Needed 400 times a year, this tube joins a valve's bonnet to the cap that carries its stem bellows, with vacuum inside and air outside. Take the bonnet's vacuum face as zero and count towards the air side. The bonnet has a 20.1 mm hole to 4 mm depth, then a 29.1 mm counterbore. The cap is welded on at 56 mm, centred by a step 27.14 mm in diameter. The bellows is 26 mm outside; the stem's 26 mm disc comes as near as 7 mm. Towards the bonnet the stem ends in a fork whose cross pin comes back to 3.2 mm and sweeps a radius of 7.5 mm, with a 10 mm wide link leaving it at 33.5 degrees. A support pipe of 30 mm bore surrounds the tube.

The tube has to pass a wide bellows at one end and only a fork at the other, so it is turned from stainless 304 with a stepped bore.

The body is 29 mm outside and 27.2 mm inside. That gives the bellows 0.6 mm all round, and leaves 0.5 mm to the support pipe. The 0.9 mm wall also makes a light lip for welding on the cap.

The wide bore stops at 6 mm, 1 mm short of the stem's disc. From there a 17.5 mm bore clears the fork's pin by 1.25 mm. Its mouth is chamfered to 18.5 mm, to give the slanting link room. Outside, a nose 20 mm in diameter and 4 mm long centres the tube in the bonnet and ends flush with the vacuum face, where it is welded.

The part in CadQuery (millimetres):

```python
"""Bonnet tube. The bonnet's vacuum face is z = 0, and the air side lies towards -z."""

import cadquery as cq

TUBE_D, TUBE_ID, TUBE_L, NOSE_D, NOSE_ID, NOSE_L = 29, 27.2, 56, 20, 17.5, 4

# (radius, z) corners
TUBE_OUTSIDE = [(TUBE_D / 2, -TUBE_L), (TUBE_D / 2, -NOSE_L), (NOSE_D / 2, -NOSE_L), (NOSE_D / 2, 0)]
TUBE_INSIDE = [(TUBE_ID / 2, -TUBE_L), (TUBE_ID / 2, -NOSE_L - 2), (NOSE_ID / 2, -NOSE_L - 2), (NOSE_ID / 2, -1),
               (NOSE_ID / 2 + 0.5, 0)]

tube = (
    cq.Workplane("XZ")
    .polyline(TUBE_OUTSIDE + TUBE_INSIDE[::-1])
    .close()
    .revolve(360, (0, 0), (0, 1))
)

result = tube
```
